Motor shaft for a small drone, 12,000 a year. It turns at up to 75,000 rpm and takes the propeller's knocks in crashes. Positions are in mm from the lower bearing's underside, positive upward.
- Two bearings of nominal 1.5 bore, which may be as small as 1.492, lie at 0 to 1.2 and 3.7 to 4.9. The shaft must slide through both at assembly.
- An aluminium rotor housing is pressed on from 5.0 to 6.4. A 0.1 shim on the shaft fills the gap between it and the upper bearing.
- A plastic propeller hub is pushed on from 6.4 to 10.6.
- The propeller pulls up with 0.6 N. A 0.25 washer and a standard E-clip, size 1.2 and 0.3 thick, hold the shaft under the lower bearing, with 0.15 of end float.
- The frame's lower face is at -2.0, and the shaft must not stand out of it.

Sliding through the smallest bearing sets the diameter at 1.492 mm, and the same ground surface serves the two press fits. Centreless grinding holds that size over the whole length.

Crashes could bend a soft pin this thin, so I use 420 stainless steel, hardened before grinding. It is cut from drawn wire, and the groove and both 0.15 mm chamfers are turned while it is still soft.

Float, washer and clip add up to 0.7 mm, so the groove runs from -0.7 to -0.3 mm. It is 1.2 mm in diameter and 0.4 mm wide. Below it, 0.7 mm of shaft, chamfer included, backs the clip, and the end at -1.4 mm stays 0.6 mm inside the frame. The top ends at 10 mm, which gives the hub 3.6 mm of shaft and stays below its upper face.

The part in build123d (millimetres):

```python
"""Shaft."""

import functools
from build123d import *

SHAFT_D, SHAFT_TOP, SHAFT_TAIL, SHAFT_EDGE = 1.5, 10, 1.4, 0.15
SHAFT_PLAY = 0.008  # ground to the least bore of a 681X, so that the rotor slides in and floats
GROUND_D = SHAFT_D - SHAFT_PLAY
WASHER_T = 0.25
END_FLOAT = 0.15
CLIP_T = 0.3
GROOVE_D = 1.2
GROOVE_W = 0.4
GROOVE_Z = -END_FLOAT - WASHER_T - CLIP_T


def turned(*points):
    """A solid of revolution about z from its half section (radius, height)."""
    with BuildPart() as body:
        with BuildSketch(Plane.XZ):
            Polygon(*points, align=None)
        revolve(axis=Axis.Z)
    return body.part


@functools.cache
def make_shaft():
    r, edge = GROUND_D / 2, SHAFT_EDGE
    with BuildPart() as shaft:
        add(turned((0, -SHAFT_TAIL), (r - edge, -SHAFT_TAIL), (r, edge - SHAFT_TAIL), (r, SHAFT_TOP - edge), (r - edge, SHAFT_TOP), (0, SHAFT_TOP)))
        with BuildSketch(Plane.XY.offset(GROOVE_Z)):
            Circle(SHAFT_D)
            Circle(GROOVE_D / 2, mode=Mode.SUBTRACT)
        extrude(amount=GROOVE_W, mode=Mode.SUBTRACT)
    return shaft.part


result = make_shaft()
```
